Each side of a mower's chassis needs a long member to carry the cutting deck's lift. Measure x forward from the face of the rear cross tube. Pivot sleeves, 24.8 mm in diameter, pass crosswise through the member's axis at x 210 and 670; the rear one is pulled up with 0.5 kN at most, the front one pressed down with 1 kN. At x 66 the lift actuator's support pushes back with 3 kN, 145 mm above the axis. A leg carries the member at about x 832. At x 857 it meets a tube of 50 × 50 mm that turns 30 degrees inward in plan. A cable bracket sits on the inner side, held by M8 bolts at x 418 and 482; each has a 13.7 mm spacer, 47 mm long, that must go in from that side. Outdoor use, 600 a year.

Bending decides the section. The actuator's support puts in 3 × 145 = 435 N m, and the pull at the rear pivot adds at most 0.5 × 210 × 622 / 832 = 78 N m. Taking both together, 50 × 50 × 3 tube in S235 still has about 7,500 mm³ at the 25 mm pivot hole, so it sees some 70 MPa.

The sleeves pass through the middle of the side walls, where bending stress is lowest, and are welded in. Their holes are drilled across both walls in one jig, which keeps the two pivots parallel.

At the cable bracket the outer wall has 9 mm holes and the inner wall 14 mm ones. The spacer slips in through the larger hole and stops against the outer wall, so a tightened bolt can't crush the tube.

The rear end is sawn square. The front is mitred by 15 degrees, half the turn, so both tubes meet on equal faces.

The part in build123d (millimetres):

```python
"""Rail."""

import math
from build123d import *

TUBE, TUBE_WALL, TUBE_R = 50, 3, 6
CLEAR = {3: 3.4, 4: 4.5, 5: 5.5, 6: 6.6, 8: 9, 10: 11, 12: 13}  # clearance holes
TRACK_Y = 535
BEAM_W = 110
BEAM_IN = TRACK_Y - BEAM_W / 2
FOOT_T = 12
SLIDE = 45
SLIDE_WALL = 4
SLIDE_X = (190, 420)
DRIVE_Y = 409
RAIL_Y = 370
RAIL_X = (-502, 355)
CORNER_ANGLE = 30
FRONT_X = 540
CORNER_L = (FRONT_X - RAIL_X[1]) / math.cos(math.radians(CORNER_ANGLE))
FRONT_HALF = RAIL_Y - CORNER_L * math.sin(math.radians(CORNER_ANGLE))
LOW_HALF = BEAM_IN - FOOT_T
RAIL_BOLT_XS = (-84, -20)
RAIL_SPACER_HOLE = 14
CRANK_X = -292
CRANK_PITCH = 460
LOWER_ARM = (-160, -130)
CRANK_XS = (CRANK_X, CRANK_X + CRANK_PITCH)
LINK_H = 30
HANGER_H = 40
EYE_R = 18
PIVOT_HOLE = 25
RAIL_HOLES = [(x - RAIL_X[0], PIVOT_HOLE) for x in CRANK_XS] + [(x - RAIL_X[0], CLEAR[8]) for x in RAIL_BOLT_XS]
DECK_X = 110
BRIDGE_HALF = 150
TUBES = {
    "Tension slide": dict(start=0, end=SLIDE_X[1] - SLIDE_X[0], h=SLIDE, w=SLIDE, wall=SLIDE_WALL),
    "Rail": dict(start=0, end=RAIL_X[1] - RAIL_X[0], mitres=(0, -CORNER_ANGLE / 2)),
    "Corner tube": dict(start=0, end=CORNER_L, mitres=(CORNER_ANGLE / 2, (CORNER_ANGLE - 90) / 2)),
    "Front tube": dict(start=-FRONT_HALF, end=FRONT_HALF, mitres=((90 - CORNER_ANGLE) / 2, (CORNER_ANGLE - 90) / 2)),
    "Upper cross tube": dict(start=-DRIVE_Y, end=DRIVE_Y),
    "Lower cross tube": dict(start=-LOW_HALF, end=LOW_HALF),
    "Link": dict(start=-EYE_R, end=CRANK_PITCH + EYE_R, h=LINK_H, wall=2, r=3),
    "Hanger": dict(start=-EYE_R, end=DECK_X + BRIDGE_HALF - CRANK_X - LOWER_ARM[0], h=HANGER_H),
}


def polar(r, degrees):
    return r * math.cos(math.radians(degrees)), r * math.sin(math.radians(degrees))


def rod(start, end, d):
    way = Vector(end) - Vector(start)
    return Solid.make_cylinder(d / 2, way.length, Plane(start, z_dir=way))


def box_tube(start, end, h=TUBE, w=TUBE, wall=TUBE_WALL, r=TUBE_R, mitres=(0, 0)):
    """Rectangular tube along x, its ends mitred in plan."""
    with BuildPart() as tube:
        with BuildSketch(Plane.YZ.offset(start - w)):
            RectangleRounded(w, h, r)
            RectangleRounded(w - 2 * wall, h - 2 * wall, r - wall, mode=Mode.SUBTRACT)
        extrude(amount=end - start + 2 * w)
        split(bisect_by=Plane((start, 0, 0), z_dir=(*polar(1, mitres[0]), 0)), keep=Keep.TOP)
        split(bisect_by=Plane((end, 0, 0), z_dir=(*polar(1, mitres[1]), 0)), keep=Keep.BOTTOM)
    return tube.part


def cross_drilled(tube, drills):
    with BuildPart() as piece:
        add(tube)
        with BuildSketch(Plane.XZ):
            for x, d in drills:
                with Locations((x, 0)):
                    Circle(d / 2)
        extrude(amount=TUBE, both=True, mode=Mode.SUBTRACT)
    return piece.part


with BuildPart() as rail:
    add(cross_drilled(box_tube(**TUBES["Rail"]), RAIL_HOLES))
    add([rod((x - RAIL_X[0], -TUBE, 0), (x - RAIL_X[0], 0, 0), RAIL_SPACER_HOLE) for x in RAIL_BOLT_XS], mode=Mode.SUBTRACT)

result = rail.part
```
